Inside a water-cooled roll shaft that turns at 530 rpm, a fixed brass tube 8 mm across brings water in, and the water returns around it; this part steadies the tube's tip and keeps feed and return apart. It sits in a 12 mm bore at the end of a 14 mm one, where a step down to 7 mm leaves about 12 mm of seat, and the tube, chamfered to 7 mm at its tip, is pushed in blind from a head some 123 mm away. Only 2 l/min of water lubricates it; 80 are wanted a year.

The tube rubs here with water as its only lubricant, at π x 8 x 530 = 13 m/min. Acetal runs well like that, does not rust and spares the brass. It is turned from bar, with seat and bore in one chucking so that they run true to each other.

The outside is 12.08 mm, a press fit of 0.08 mm, and passes freely through the 14 mm bore on its way in. Pressing closes the 8.2 mm bore by about as much, which leaves roughly 0.1 mm of play for the tube: room to turn, but little way for feed water to slip past into the return.

The length of 10 mm fits the seat. Toward the head the bore opens in a 1.4 mm cone to 11 mm, which catches a tube tip up to 2 mm off its axis. The outer edge at the other end is chamfered 0.5 mm to start the press fit.

The model, in CadQuery:

```python
"""Siphon bush. Its cone looks toward the water head."""

import cadquery as cq

SIPHON_D = 8
SIPHON_BUSH = (SIPHON_D + 0.2, 12, 10)  # carries the tip and parts feed from return: bore, outside, length
SIPHON_BUSH_GRIP, SIPHON_BUSH_CONE = 0.08, 1.4

bore, d, length = SIPHON_BUSH
bore_r, outer_r = bore / 2, (d + SIPHON_BUSH_GRIP) / 2

result = (
    cq.Workplane("XZ")
    .polyline([
        (bore_r + SIPHON_BUSH_CONE, -length / 2),
        (outer_r, -length / 2),
        (outer_r, length / 2 - 0.5),
        (outer_r - 0.5, length / 2),
        (bore_r, length / 2),
        (bore_r, -length / 2 + SIPHON_BUSH_CONE),
    ])
    .close()
    .revolve(360, (0, 0, 0), (0, 1, 0))
)
```
